Solvent bottles stand in a tray on top of a bench instrument. Design the tray's see-through front wall, which also holds the front ends of the guard rails. A full bottle (16 N) may slide against it.

Coordinates: x from the left side, y from the foremost face, z from the tray's rim. The wall follows the cabinet's front: y 30 from x 48 to 362, then slanting to y 46 at x 0 and 410, then straight back to y 94. There it meets side panes 3 mm thick and 55 mm high. The rails are 5 mm rod with feet at z 10. The front rail's legs stand at x 17.5 and 392.5, y 49; one leg of each side rail at x 8 and 402, y 85.5. Under these last two, the rim has holes for M3 screws from below. 1,500 a year.

The wall must be transparent, turn two corners and hold four sockets, so I mould it in one piece from smoked acrylic. It is 55 mm high like the panes, and 3.6 mm thick at the foot. It loses 0.55 mm on each face toward the top for draft, which leaves 2.5 mm.

Each rail leg stands in a post 10.6 mm across at its foot, tied to the wall by a web. The tapered bores take the legs over 43 mm. A moulded span of 375 mm can scatter by more than a millimetre, so the front rail's right socket is a slot with 2 mm of give each way, while its left one is round and locates it.

The two side posts take heat-set M3 inserts from below. The two front posts are cored from below, which keeps their walls thin enough to mould without deep sinks. Toward the outer face, though, wall and web make 4.3 to 6.5 mm of solid acrylic at the posts, up to 2.2 times the wall beside it, so shallow sinks will show there.

The model, in CadQuery:

```python
"""Tray front. Here z counts from the bench, and the tray's rim lies at z 605."""

import math
import cadquery as cq

M3 = 3
WIDTH, HEIGHT = 410, 605
DOOR_Y = 30
CREASE_X = 362
CORNER_Y = 46
TRAY_TOP = 660
RAIL_D = 5
RAIL_SPAN = 375
RAIL_FOOT = 615
FRONT_RAIL_Y, SIDE_RAIL_X, SIDE_RAIL_Y = 49, 8, 273
RETURN_Y = 94
RAIL_GIVE = 2

CORNER_TURN = math.degrees(math.atan((CORNER_Y - DOOR_Y) / (WIDTH - CREASE_X)))
POSTS = [
    (WIDTH / 2 - RAIL_SPAN / 2, FRONT_RAIL_Y),
    (WIDTH / 2 + RAIL_SPAN / 2, FRONT_RAIL_Y),
    (SIDE_RAIL_X, SIDE_RAIL_Y - RAIL_SPAN / 2),
    (WIDTH - SIDE_RAIL_X, SIDE_RAIL_Y - RAIL_SPAN / 2),
]
SLOTTED_POST = POSTS[1]  # the right one of the front rail


def rod(d, z0, z1, at, tip):
    """Cones along z of each place, that end in the tip's diameter at z1."""
    cone = cq.Solid.makeCone(d / 2, tip / 2, z1 - z0)
    return (
        cq.Workplane("XY", origin=(0, 0, z0))
        .pushPoints(at)
        .eachpoint(lambda place: cone.moved(place), True)
    )


def slotted(d, give, z0, z1, at, tip):
    """Like rod, but at one place and drawn out by give both ways along x."""
    return (
        cq.Workplane("XY", origin=(*at, z0))
        .slot2D(2 * give + d, d)
        .workplane(offset=z1 - z0)
        .slot2D(2 * give + tip, tip)
        .loft(ruled=True)
    )


def slab(plane, u, width, depth, shrink):
    """A rectangle drawn along the plane's normal; its far end is smaller by shrink all round."""
    length = u[1] - u[0]
    return (
        plane.center(sum(u) / 2, 0)
        .rect(length, width)
        .workplane(offset=depth)
        .rect(length - 2 * shrink, width - 2 * shrink)
        .loft(ruled=True)
    )


def rail_posts(d, z0, z1, spots, tip):
    """A rail's round socket locates it; the slot for its other leg takes up the scatter of its span, and stays free of glue."""
    round_posts = rod(d, z0, z1, [spot for spot in spots if spot != SLOTTED_POST], tip)
    return round_posts.add(slotted(d, RAIL_GIVE, z0, z1, SLOTTED_POST, tip))


def tray_wall_plan(by):
    slant = math.tan(math.radians(CORNER_TURN))
    drop = by * math.hypot(1, slant)
    right = [
        (CREASE_X - (drop - by) / slant, DOOR_Y + by),
        (WIDTH - by, CORNER_Y + drop - by * slant),
        (WIDTH - by, RETURN_Y),
    ]
    return [(WIDTH - x, y) for x, y in right[::-1]] + right


def wall_outline(thin):
    outline = tray_wall_plan(thin) + tray_wall_plan(3.6 - thin)[::-1]
    return [(x, min(y, RETURN_Y - thin)) for x, y in outline]


lean = 0.55
wall = (
    cq.Workplane("XY", origin=(0, 0, HEIGHT))
    .polyline(wall_outline(0))
    .close()
    .workplane(offset=TRAY_TOP - HEIGHT)
    .polyline(wall_outline(lean))
    .close()
    .loft(ruled=True)
)
wall = wall.union(rail_posts(10.6, HEIGHT, TRAY_TOP - 2, POSTS, tip=9.6))
for x, y in POSTS:
    turn = 0 if y > FRONT_RAIL_Y else 90 - CORNER_TURN
    width = 10.6 + (2 * RAIL_GIVE if (x, y) == SLOTTED_POST else 0)
    plane = cq.Workplane("XY", origin=(x, y, HEIGHT)).transformed(
        rotate=(0, 0, turn if x < WIDTH / 2 else 180 - turn)
    )
    wall = wall.union(slab(plane, (-6.5, 0.6), width, TRAY_TOP - 2 - HEIGHT, shrink=0.5))

wall = wall.cut(rail_posts(RAIL_D + 0.05, RAIL_FOOT, TRAY_TOP, POSTS, tip=RAIL_D + 0.85))
wall = wall.cut(rail_posts(5, HEIGHT, RAIL_FOOT - 2, POSTS[:2], tip=4.7))
wall = wall.cut(rod(M3 + 1, HEIGHT, RAIL_FOOT - 2, POSTS[2:], tip=M3 + 0.9))  # heat-set inserts

result = wall
```
